A wing servo needs a lower cover round its motor and circuit board, with the third mounting point. Millimetres: x from the middle of the case towards the motor, z up from the body's underside.

1. Section above: 30 × 10, corners R1.5, joint at z 14.5. Its lips reach 0.8 down at x −2.6, 8.96 over both. Four M1.6 screws, 27 × 7 apart, come down to z 11.3 and must hold here.
2. Motor, x 6.7: 9.97 across, ends at z 3. Eight 0.4 wires run from under it to the board.
3. Board: x −11.2 to 0.8, y 1.9 to 2.7, z 1 to 14.4. Insulating film, 10 × 12.8, goes on the wall behind it.
4. Lead grommet in the −x end: neck 4.5 wide, z 9.5 to 14.5, for a wall 2.8 thick.
5. Wing frame: 3 mm hole along y at x 0, z −3; tab 2 thick, mid-plane.
6. The wing bay is 11 deep; 3,000 a year.

I mill this cover from 6061-T6, which takes the screw threads directly and needs no inserts. The taps run 4 mm deep, and the screws fill 3.2 mm of that, twice their diameter.

The board's room is 9 mm wide with 0.5 mm side walls and a 0.8 mm floor. Its flat rear wall, between R1.6 corners, is 10 mm long and takes the film.

A motor of 9.97 mm can't be walled in at 10 mm thickness. Its 10.06 mm bore therefore breaks both broad faces, and a 3 mm slot along each leaves edges 0.2 mm thick. The bore ends 0.2 mm below the motor, on a narrow ledge. Under that, an 8.4 mm well and a 6 mm passage carry the wires across.

The grommet's notch is open at the joint, so the rubber drops in from above and the next section closes it. The lug is 10 mm wide and 6 mm deep, milled in one with the floor.

The model, in CadQuery:

```python
"""Bottom case."""

import cadquery as cq

LENGTH, WIDTH, CORNER = 30, 10, 1.5
BASE = 6
LOWER_SEAM = 20.5
BOTTOM_H = LOWER_SEAM - BASE
EDGE, EAR_EDGE = 0.3, 0.2
LEAD_IN, SMALL_LEAD = 0.3, 0.15  # the small one where a wall or seat is short
EAR_T = 2
EAR_R = 1.5
EAR_HOLE = 3
LUG_W = 10  # third mounting lug, under the base
SLOT_W = 3
SLOT_FOOT = 8.8
ROOM_W, ROOM_R = 9, 1.6  # inside of the case
FLOOR = BASE + 0.8
ROOM_X0, ROOM_X1 = -12.2, 1  # ends of the board's room
PASSAGE_W = 6  # from the board's room to the motor
WELL_D = 8.4  # room for the wires under the motor
SCREW_D = 1.6
TAP_DEPTH = 4
TAP_DRILL = 1.25
TAP_DRILL_DEPTH = 5.2
SCREW_X, SCREW_Y = LENGTH / 2 - CORNER, WIDTH / 2 - CORNER
SCREWS = [(sx * SCREW_X, sy * SCREW_Y) for sx in (-1, 1) for sy in (-1, 1)]
CENTRES = [4.2, 5.25, 5.25, 5.25, 5.85]
OUTPUT_X = -8.6
PIN_B_X = OUTPUT_X + CENTRES[4]
PIN_A_X = PIN_B_X + CENTRES[1]
MOTOR_X = PIN_A_X + CENTRES[0]
MOTOR_BORE = 10.06
LEAD_Z = 18
NOTCH_W = 4.5
NOTCH_Z = 2 * LEAD_Z - LOWER_SEAM


def strip(x0, x1, width, floor):
    """A rectangular pocket from x0 to x1, from the seam down to the floor."""
    return top.center((x0 + x1) / 2, 0).rect(x1 - x0, width).extrude(floor - LOWER_SEAM)


def disc(x, d, floor):
    """A round pocket from the seam down to the floor."""
    return top.center(x, 0).circle(d / 2).extrude(floor - LOWER_SEAM)


def funnel(x, z, d, lead):
    """The lead-in of a round mouth that faces up."""
    return cq.Workplane(obj=cq.Solid.makeCone(d / 2 - lead, d / 2 + lead, 2 * lead, cq.Vector(x, 0, z - 2 * lead)))


top = cq.Workplane("XY", origin=(0, 0, BOTTOM_H))

case = (
    cq.Workplane("XY")
    .rect(LENGTH, WIDTH)
    .extrude(BOTTOM_H)
    .edges("|Z")
    .fillet(CORNER)
    .faces("<Z")
    .chamfer(EDGE)
)

# The base lug
lug = (
    cq.Workplane("XZ", origin=(0, EAR_T / 2, -BASE / 2))
    .rect(LUG_W, BASE)
    .circle(EAR_HOLE / 2)
    .extrude(EAR_T)
    .edges("%CIRCLE")
    .chamfer(EAR_EDGE)
    .edges("|Y and <Z")
    .fillet(EAR_R)
)
case = case.union(lug)

board_room = strip(ROOM_X0, ROOM_X1, ROOM_W, FLOOR).edges("|Z").fillet(ROOM_R)
wire_way = strip(ROOM_X1 - 2 * ROOM_R, MOTOR_X, PASSAGE_W, FLOOR)
# Cuts back the thin edges where the bore breaks through both broad faces.
motor_slot = strip(MOTOR_X - SLOT_W / 2, MOTOR_X + SLOT_W / 2, 2 * WIDTH, SLOT_FOOT)
case = (
    case.cut(board_room)
    .cut(wire_way)
    .cut(disc(MOTOR_X, WELL_D, FLOOR))
    .cut(disc(MOTOR_X, MOTOR_BORE, SLOT_FOOT))
    .cut(motor_slot)
    .cut(strip(-LENGTH, ROOM_X0, NOTCH_W, NOTCH_Z))
)
case = case.edges("|X and >Z").filter(lambda e: e.Center().x < ROOM_X0).chamfer(SMALL_LEAD)

# The lead-in of the motor's bore: one to each end, so that it dies out toward the thin edges of the slots.
for side in (-1, 1):
    case = case.cut(funnel(MOTOR_X + side * LEAD_IN, BOTTOM_H, MOTOR_BORE - 2 * LEAD_IN, LEAD_IN))

for diameter, depth in (SCREW_D, TAP_DEPTH), (TAP_DRILL, TAP_DRILL_DEPTH):
    case = case.cut(top.pushPoints(SCREWS).circle(diameter / 2).extrude(-depth))

result = case
```
